- One of four blocks that hold a robot's plastic head cover on a steel deck.
- Datum: the outer lower edge of the head's wall; x outward, y up.
- Head: ABS wall 3 mm thick, leaning in 1.5° upward. Being formed from sheet, it may lie up to 1 mm in or out of place.
- Deck: top face at y = -9, with a 4.5 mm hole for an M4 screw from below at x = -15.
- The cover below ends at y = -2. Only the seam between the two covers may show.
- The block is on the deck before the head comes down, and must set the head's height.
- Load: a 74 N push on the head, in the worst case all on one block.
- 1,200 a year.

The head's height must be exact but its wall may wander, so I separate the two jobs. A ledge at the datum carries the wall's lower edge. It is 1.4 mm thick and ends 0.5 mm inside the skin, so it hides in the 2 mm seam. The wall itself is bonded to an upright face set 1.5 mm behind it, so 1 mm of scatter still leaves a glue gap. That gap runs from 0.5 to 2.5 mm. The adhesive on the other covers' blocks fills only 1 mm and would not bridge even the nominal gap, so the head is bonded with a structural methacrylate for ABS that is rated to fill 3 mm.

That face is 20 mm high, 12 mm wide and leans 1.5° with the wall. One block alone would see 74 N / 240 mm² = 0.3 MPa, little for a structural adhesive. A round groove above the ledge catches spare adhesive before it reaches the seam.

The whole shape is a profile, so it is routed from 12 mm ABS plate, the head's own material, with 3.5 mm inside corners for the cutter. A 5 mm hole up from the foot takes a threaded insert.

The part in OpenSCAD (millimetres):

```openscad
// Head block. It is screwed to the top deck first. The head's rim stands on its ledge, which sets the height, and the wall is bonded to its face across a gap.
// The groove over the ledge takes spare adhesive. x points out, y up, from the head's lower edge.

$fn = 96;
eps = 0.01;

WALL = 3;                       // all formed covers
BOND = 0.1;                     // the glue line between the wall's lower edge and the ledge
DRAFT = 1.5;                    // the lean of formed walls
HEAD_Z = 1047;
TRIM_IN = 0.5;
TOP_Z = 1036;
TOP_T = 2;
BLOCK_T = 12;
HEAD_BLOCK_IN = 15;
HEAD_GAP = 1.5;                 // the glue gap, which takes up the forming's scatter and so needs a methacrylate that fills 3
HEAD_LEDGE = 1.5;               // how far the ledge reaches down into the head's seam

// How far a formed wall draws in over a height.
function lean(height, draft = DRAFT) = height * tan(draft);

// Points on an arc about c, from angle a to angle b.
function arc(c, r, a, b) =
    let (n = ceil(abs(b - a) * $fn / 360))
    [for (i = [0:n]) let (t = a + (b - a) * i / n) c + r * [cos(t), sin(t)]];

INSERT_D = 5;
ROUTED_R = 3.5;                 // inside corners of the pieces that are routed from plate
HEAD_BLOCK_DROP = HEAD_Z - TOP_Z - TOP_T;
HEAD_BLOCK_BACK = 12;

wall = -WALL - HEAD_GAP;
inner = -HEAD_BLOCK_IN - 7;
tip = -TRIM_IN;
groove = 2 * ROUTED_R - BOND;
hollows = [[-HEAD_BLOCK_IN + 4, HEAD_BLOCK_BACK], [wall - 0.5, -HEAD_LEDGE]];
slope = atan2(HEAD_BLOCK_DROP - HEAD_LEDGE, 3);     // of the face under the ledge

module outline() {
    polygon(concat(
        [[wall - lean(groove), groove], [wall - lean(27), 27], [wall - 2.5, 31], [hollows[0][0], 31]],
        arc(hollows[0] + [-ROUTED_R, ROUTED_R], ROUTED_R, 0, -90),
        [[inner, HEAD_BLOCK_BACK], [inner, -HEAD_BLOCK_DROP], [wall - 3.5, -HEAD_BLOCK_DROP]],
        arc(hollows[1] + ROUTED_R * [tan(slope / 2), -1], ROUTED_R, 90 + slope, 90),
        [[tip, -HEAD_LEDGE], [tip, -BOND]],
        arc([wall - 0.5, ROUTED_R - BOND], ROUTED_R, 270, 90)
    ));
}

module block() {
    difference() {
        linear_extrude(BLOCK_T, center = true) outline();
        translate([-HEAD_BLOCK_IN, -HEAD_BLOCK_DROP - eps, 0])
            rotate([-90, 0, 0])
                cylinder(d = INSERT_D, h = HEAD_BLOCK_DROP + HEAD_BLOCK_BACK + 4 + eps);
    }
}

block();
```
